What it does: joins a curved, upright bin door to the hub that turns it through 92 degrees. Heights are from the hub's top face, bearings from the shut door's middle.

- Hub: 66 mm face, 36 mm pilot 2.5 mm high, four M4 screws at radius 26.
- Door: inside radius 199 mm, with M4 clearance holes 13 mm below the hub's face at ±11 and ±33 degrees.
- End stops: 22 mm rubber sleeves at radius 170, at +43.7 and -135.7 degrees.
- A lock bolt, 8 mm thick, rises at radius 168, -41.7 degrees, when shut.
- Inductive switches with 2 mm range, 1.5 mm below the hub's face, at radius 150, +38 and -130 degrees.
- Three rests, 0.5 mm below, at radius 172, 0 and ±29 degrees.
- Loads: 6.4 N m turning; 200 N when someone leans on the door.
- 3,000 a year.

The stops fix the width: the 179.4 degrees between them, less 92 of travel and 3.7 for each sleeve's half width, leave a sector of 80 degrees. Its straight sides meet the sleeves, and the lock bolt rises just behind one of them.

I cut it from 3 mm steel. Inductive switches see steel at their full range; aluminium would shorten it and the 1.5 mm gap would be doubtful. The rim runs out to radius 186, so it passes over all three rests and sets down on them when someone leans on the door. A window between hub and rim saves weight.

Four tabs, 16 mm wide, bend down to the door's screws and hold press nuts. Their flat faces stand at radius 198.85, so the tab's edges just reach the door's 199 mm curve.

A 36.3 mm hole centres the plate on the hub. Laser and press brake make it without tooling; zinc plating follows.

CAD program (build123d, mm):

```python
"""Door carrier. The hub's top face is at z = 494 and the door turns about x = y = 0; bearings count from -y toward +x."""

import math
from build123d import *

WALL = 3
DOOR_R = 202
CLEAR = {3: 3.4, 4: 4.5, 5: 5.5, 6: 6.6}
PRESS_HOLE = {3: 4.5, 4: 5.5}  # for knurled press nuts in sheet
FAR = 400  # prism's default reach each way; the tabs set their own
SHEET = 3
CARRIER_Z = 494
HUB_D = 66
HUB_PILOT = 36
HUB_SCREWS = [(26, 0), (0, 26), (-26, 0), (0, -26)]
CARRIER_R, CARRIER_HALF, CARRIER_TAB_R = 186, 40, DOOR_R - WALL - 0.15
DOOR_SCREW_Z, DOOR_SCREWS = 481, (-33, -11, 11, 33)


def polar(r, bearing, *z):
    return (r * math.sin(math.radians(bearing)), -r * math.cos(math.radians(bearing)), *z)


def outline(*points):
    """A face through (u, v) corners. (u, v, r) rounds that corner; [u, v] is a point on an arc between its neighbours."""
    path = []
    for k, p in enumerate(points):
        here = Vector(*p[:2])
        if len(p) == 2:
            path.append((here, isinstance(p, list)))
            continue
        a, b = [(Vector(*q[:2]) - here).normalized() for q in (points[k - 1], points[(k + 1) % len(points)])]
        half = math.radians(a.get_angle(b)) / 2
        leg, rise = p[2] / math.tan(half), p[2] / math.sin(half) - p[2]
        path += [(here + a * leg, False), (here + (a + b).normalized() * rise, True), (here + b * leg, False)]
    edges = []
    for k, (p, on_arc) in enumerate(path):
        (q, arc), (r, _) = path[(k + 1) % len(path)], path[(k + 2) % len(path)]
        if not on_arc:
            edges.append(Edge.make_three_point_arc(p, q, r) if arc else Edge.make_line(p, q))
    face = Face(Wire(edges))
    return face if face.normal_at().Z > 0 else -face


def both_sides(*half):
    """The corners of an outline's right half, then those of its left."""
    return [*half, *(type(p)((-p[0], *p[1:])) for p in half[::-1] if p[0])]


def prism(plane, face, start=-FAR, end=FAR):
    with BuildPart() as solid:
        with BuildSketch(plane.offset(start)) as section:
            add(face)
        extrude(section.sketch, amount=end - start, dir=plane.z_dir)
    return solid.part


def peg(at, way, d, length, taper=0.0):
    """A round bar from at along way; its radius grows by taper for each millimetre."""
    plane = Plane(at, z_dir=way)
    return Solid.make_cone(d / 2, d / 2 + taper * length, length, plane) if taper else Solid.make_cylinder(d / 2, length, plane)


def bent(t, *line):
    """The section of a sheet of thickness t along its middle line, with inside radii of t."""
    points = [Vector(*p) for p in line]
    ways = [(b - a).normalized() for a, b in zip(points, points[1:])]
    sides = {1: [], -1: []}
    for p, a, b in zip(points, [ways[0], *ways], [*ways, ways[-1]]):
        mitre, turn = Z.cross(a + b) / (1 + a.dot(b)), a.cross(b).Z
        for side, corners in sides.items():
            at = p + mitre * (side * t / 2)
            corners.append((at.X, at.Y, t if side * turn > 0 else 2 * t) if abs(turn) > 1e-6 else (at.X, at.Y))
    return outline(*sides[1], *sides[-1][::-1])


def holes(d, places, z=0, depth=1000):
    return [peg((x, y, z), Z, d, depth) for x, y in places]


Z = Vector(0, 0, 1)
CUT = Mode.SUBTRACT

r, z = CARRIER_TAB_R - SHEET / 2, CARRIER_Z + SHEET / 2
with BuildPart() as carrier:
    with BuildSketch(Plane.XY.offset(CARRIER_Z)):
        add(outline((0, 0), polar(CARRIER_R, -CARRIER_HALF), list(polar(CARRIER_R, 0)), polar(CARRIER_R, CARRIER_HALF)))
        Circle(HUB_D / 2 + 4)
        add(outline(*both_sides((14, -58, 8), (80, -140, 8), (0, -160, 40))), mode=CUT)
    extrude(amount=SHEET)
    for bearing in DOOR_SCREWS:
        add(prism(Plane.XZ.rotated((0, 0, bearing - 90)), bent(SHEET, (CARRIER_R - 5, z), (r, z), (r, DOOR_SCREW_Z - 8)), -8, 8))
    add([peg(polar(DOOR_R, b, DOOR_SCREW_Z), polar(-1, b, 0), PRESS_HOLE[4], 10) for b in DOOR_SCREWS], mode=CUT)
    add(holes(HUB_PILOT + 0.3, [(0, 0)]) + holes(CLEAR[4], HUB_SCREWS), mode=CUT)

result = carrier.part
```
